If the gas spring of a 45 kg lid fails, this strut has to hold the lid up. Its head turns on a shoulder screw, 8 mm in diameter and 10 mm long, against a flat lug. Its foot, 376 mm away, carries a shoulder screw with an M6 thread 10 mm long, parallel to the first, which slides in a track. That screw's shoulder must seat 8 mm to one side of the head's mid-plane, and the track takes the load 19 mm to that side. The strut sees 300 N in compression. A hand grip of 20.2 mm bore and 148 mm length slides on over the head and starts 22 mm from the head's pin. People must notice the strut at once. Build rate is 20 a year.

The grip's bore points to 20 mm round bar, which needs no turning. I choose 6061-T6 because it is light to handle and takes a red anodised colour that can't be missed. The bar is sawn to 396 mm, 10 mm past each pin.

At the head, two milled flats leave an eye 9.5 mm thick, so it turns freely on the 10 mm shoulder. The eye is no wider than the bar, so the grip still passes over it. Its hole is 8.1 mm. At the foot, a flat 8 mm from the axis gives the other screw's shoulder a square seat, with an M6 hole behind it.

The track pushes off-centre: 300 N × 19 mm is 5.7 N·m. At the foot's hole that makes about 15 MPa, and about 36 MPa if the thinner head had to take it all. The plain bar would buckle only near 38 kN.

The part in CadQuery (millimetres):

```python
"""Prop. Along x from its head's pin."""

import cadquery as cq

PROP_L = 376
PROP_D = 20
PROP_END = 10
PROP_SEAT = 8
GRIP_SPAN = (22, 170)
EYE_T = 9.5

part = (
    cq.Workplane("YZ", origin=(-PROP_END, 0, 0))
    .circle(PROP_D / 2)
    .extrude(PROP_L + 2 * PROP_END)
)

cheek = cq.Workplane("XY", origin=(-PROP_END, 0, EYE_T / 2)).box(
    PROP_END + GRIP_SPAN[0], 2 * PROP_D, PROP_D, centered=(False, True, False)
)
part = part.cut(cheek).cut(cheek.mirror("XY"))

seat = cq.Workplane("XY", origin=(PROP_L, 0, -PROP_D)).box(
    2 * PROP_END, 2 * PROP_D, PROP_D - PROP_SEAT, centered=(True, True, False)
)
part = part.cut(seat)

eye = cq.Workplane("XY").circle(8.1 / 2).extrude(PROP_D, both=True)
pin = cq.Workplane("XY", origin=(PROP_L, 0, 0)).circle(6 / 2).extrude(PROP_D, both=True)
part = part.cut(eye).cut(pin)

result = part
```
